- Pressure hull for the electronics of an underwater vehicle, rated to 50 m.
- Each end is closed by a flange with a spigot 103.8 mm across and 20 mm long. Two O-rings of 3 mm cord on it seal outwards, in grooves whose floor is 99.2 mm across.
- The flanges' shoulders stand 278 mm apart.
- Two brackets surround the tube near its ends, with 112 mm bores; they must not touch it.
- Inside, leads bow out to about 96 mm diameter. The electronics give off 18 W, which has to reach the water.
- Pressure outside: 0.5 MPa.
- Fresh and chlorinated water.
- 10 a year.

Pressure points to metal. Heat hardly counts in the choice: through 4 mm of plastic, at 0.2 W/(m K) over 0.09 m², 18 W would cost 18 × 0.004/(0.2 × 0.09) = 4 K, and through aluminium next to nothing. I take extruded 6061 tube, 110 mm outside with a 4 mm wall, and cut it to 278 mm.

Extruded bores are not round enough for O-rings, so a lathe opens 22 mm at each end to 104 mm. That squeezes the 3 mm cords to 2.4 mm, 20%. A lead-in of 0.7 mm over 2 mm lets them slide in without being cut.

The seats leave 3 mm of wall. Hoop stress there is 0.5 × 55/3 = 9 MPa. A long tube of 3 mm throughout would buckle at about 2 × 69,000/0.89 × (3/107)³ = 3.4 MPa, seven times the working pressure, so the 4 mm middle is safe. The middle keeps its 102 mm bore, which clears the leads. Two rings 1.5 mm wide and 0.3 mm deep run round the outside.

Bare, the tube is not fit for long use in chlorinated water: it can pit where water stands between the flange's shoulder and the first O-ring, and a pit in the seat leaks. So it is anodised all over after turning, about 15 µm thick, and the layer is sealed in hot water. This narrows the seats by less than 0.02 mm. The flanges' spigots stand in the same water, and a pit in their grooves leaks too, so I ask their designer for the same 15 µm there. Of the 0.2 mm of play between spigot and seat, the two layers leave more than 0.16 mm.

The model, in build123d:

```python
"""Upper tube, anodised all over after turning."""

from collections import namedtuple
from build123d import *

Housing = namedtuple("Housing", "z front rear tube wall seat bore flange flange_t circle mount_r face_ring")  # walls, seats
UPPER = Housing(z=267, front=-154, rear=124, tube=110, wall=4, seat=104, bore=86, flange=142, flange_t=8, circle=130, mount_r=65, face_ring=92)
SPIGOT_L = 20
TUBE_RING = (1.5, 0.3)  # width and depth of the two rings round the upper tube
TUBE_RING_Y = (7, 18)
SEAT_L = SPIGOT_L + 2
SEAT_LEAD = (0.7, 2)  # 20 degree lead-in for the O-rings


def rounded(*corners):
    """A polygon from corners (x, y) or (x, y, radius)."""
    points = [c[:2] for c in corners]
    if sum(a[0] * b[1] - a[1] * b[0] for a, b in zip(points, points[1:] + points[:1])) < 0:
        points.reverse()
    with BuildSketch() as shape:
        Polygon(*points, align=None)
        for x, y, radius in (c for c in corners if len(c) == 3):
            fillet(shape.vertices().sort_by_distance((x, y, 0))[0], radius)
    return shape.sketch


def section(*corners):
    """Half the section of a round piece, from corners (r, z)."""
    return Plane.XZ * rounded(*corners)


housing = UPPER
rings = TUBE_RING_Y

length, outer, seat = housing.rear - housing.front, housing.tube / 2, housing.seat / 2
bore, mouth = outer - housing.wall, seat + SEAT_LEAD[0]
with BuildPart() as tube:
    revolve(section((outer, 0), (outer, length), (mouth, length), (seat, length - SEAT_LEAD[1]), (seat, length - SEAT_L), (bore, length - SEAT_L - 1),
                    (bore, SEAT_L + 1), (seat, SEAT_L), (seat, SEAT_LEAD[1]), (mouth, 0)), Axis.Z)
    for y in rings:
        with BuildSketch(Plane.XZ):
            with Locations((outer, y - housing.front)):
                Rectangle(2 * TUBE_RING[1], TUBE_RING[0])
        revolve(axis=Axis.Z, mode=Mode.SUBTRACT)

result = tube.part
```
